Inside a desktop arm's base, this part holds the servo that turns the whole arm, and also the board where all the leads end. The servo stands upright with the underside of its ears 27.5 mm above the bench; its case is 40 x 20.5 mm with the shaft 10 mm from its rear end, where the lead's grommet, 5 mm wide, stands out 2 mm, its ears have four holes for M3 screws on 48 x 10 mm, and the part hangs from four M3 standoffs on a 34 mm square about the shaft, where the servo must be free to centre itself before tightening. The 56 x 30 mm board has two M3 holes 48 mm apart and faces out of the base's open back, 80 mm wide, about 30 mm behind the shaft, with an M3 cable clip beside it; the servo stalls at 2.5 N m, and the yearly need is 1,000.

Servo and board want a level plate and an upright one, so I bend one 2 mm sheet of 5052 into both after laser cutting.

The level part has a 40.5 x 21 mm window, 0.25 mm clear of the case all round, and a small bay for the lead's grommet. The ears lie on top. The standoff holes are 3.8 mm for M3 screws, which gives 0.4 mm of float each way. At a stall each of these screws sees 2.5 / (4 x 0.024) = 26 N sideways.

The flange goes down behind the shaft, its outer face 27 mm from it, and ends 3 mm above the bench. At 76 mm wide it leaves 2 mm on each side of the opening. Two 4.2 mm holes take clinched standoffs for the board, and a tapped M3 hole takes the clip. These three are drilled after bending. A 1 mm relief frees the wide flange beside the bend.

The model, in build123d:

```python
"""Bottom plate. Carries the base servo, and on its flange the junction board and the harness's clip; x runs along the servo, from the shaft toward the base's front, and z = 0 is the plate's underside, 25.5 above the bench."""

from build123d import *

T = 2.0  # every sheet
BEND_R = 2.0  # inside radius of one thickness, the least for 5052 on the brake
BEND = BEND_R + T  # from an outer face to the end of its bend
RELIEF = 1.0  # the flange widens so far below the end of its bend
M3 = 3.0
M3_CLEAR = 3.4
CLINCH_D = 4.2
SERVO_L, SERVO_W = 40.0, 20.5
SERVO_NOSE = 10.0  # shaft to the near end of the case
SERVO_MID = SERVO_L / 2 - SERVO_NOSE
EAR_PITCH = (48.0, 10.0)
EAR_HOLES = [(SERVO_MID + i * EAR_PITCH[0] / 2, j * EAR_PITCH[1] / 2) for i in (-1, 1) for j in (-1, 1)]
GROMMET_L = 2.0
SERVO_CORNER, SEAT_PLAY = 1.2, 0.25  # the case's radius, which its windows follow, and the play round it
BASE_H = 44.5
UNDER_TOP = BASE_H - T
RETAINER_PITCH = 34.0
RETAINER_HOLES = [(i * RETAINER_PITCH / 2, j * RETAINER_PITCH / 2) for i in (-1, 1) for j in (-1, 1)]
STANDOFF_L = 15.0
BOTTOM_PLATE_TOP = UNDER_TOP - STANDOFF_L
FLOAT_HOLE = 3.8  # lets the base servo centre itself in its horn before its plate is tightened
PANEL_Y, PANEL_W, PANEL_BOTTOM = 27.0, 76.0, 3.0  # the bottom plate's flange in the base's open back
BASE_CLIP = (-32.5, 13.0)  # its screw in that flange
BOARD_X = 8.0
BOARD_Z = 17.5
BOARD_HOLES = [(side * 24.0, 0) for side in (-1, 1)]


def outline(corners):
    """A closed outline through (x, y) or (x, y, corner radius)."""
    with BuildSketch() as sketch:
        with BuildLine():
            Polyline([c[:2] for c in corners], close=True)
        make_face()
        for x, y, *radius in corners:
            if radius:
                fillet(sketch.vertices().sort_by_distance((x, y, 0))[0], radius[0])
    return sketch.sketch


def mirrored(half):
    """The corners of an outline that is symmetric about x = 0, from those on its right."""
    return half + [(-x, *rest) for x, *rest in reversed(half)]


def bend_section(centre, one_way, other_way):
    """The quarter ring of a bend, between the outward directions of its two legs."""
    with BuildSketch(Plane(centre, x_dir=one_way, z_dir=Vector(one_way).cross(Vector(other_way)))) as ring:
        Circle(BEND)
        Circle(BEND_R, mode=Mode.SUBTRACT)
        Rectangle(BEND, BEND, align=Align.MIN, mode=Mode.INTERSECT)
    return ring.sketch


def on_panel(x, z, *radius):
    """A place on the bottom plate's flange, from its place in the base."""
    return (x, z - BOTTOM_PLATE_TOP + T, *radius)


BOARD_POSTS = [on_panel(BOARD_X - x, BOARD_Z + y) for x, y in BOARD_HOLES]

edge, root, bend_end = RETAINER_PITCH / 2 + 4.5, BEND - PANEL_Y, T - BEND
with BuildPart() as plate:
    with BuildSketch():
        add(outline([(root, -edge), (edge, -edge, 4), (39, -14.5, 3), (39, 14.5, 3), (edge, edge, 4), (root, edge)]))
        with Locations((SERVO_MID, 0)):
            RectangleRounded(SERVO_L + 2 * SEAT_PLAY, SERVO_W + 2 * SEAT_PLAY, SERVO_CORNER, mode=Mode.SUBTRACT)
        with Locations((-SERVO_NOSE, 0)):  # passes the lead's grommet
            RectangleRounded(2 * (GROMMET_L + SEAT_PLAY), 5.5, 1, mode=Mode.SUBTRACT)
        with Locations(*EAR_HOLES):
            Circle(M3_CLEAR / 2, mode=Mode.SUBTRACT)
        with Locations(*RETAINER_HOLES):
            Circle(FLOAT_HOLE / 2, mode=Mode.SUBTRACT)
    extrude(amount=T)
    extrude(bend_section((root, -edge, bend_end), (-1, 0, 0), (0, 0, 1)), amount=2 * edge, dir=(0, 1, 0))
    with BuildSketch(Plane.YZ.offset(-PANEL_Y)):
        add(outline(mirrored([(edge, bend_end), (edge, bend_end - RELIEF, 0.4), (PANEL_W / 2, bend_end - RELIEF, 3), on_panel(PANEL_W / 2, PANEL_BOTTOM, 2)])))
        with Locations(*BOARD_POSTS):
            Circle(CLINCH_D / 2, mode=Mode.SUBTRACT)
        with Locations(on_panel(*BASE_CLIP)):  # tapped
            Circle(M3 / 2, mode=Mode.SUBTRACT)
    extrude(amount=T)

result = plate.part
```
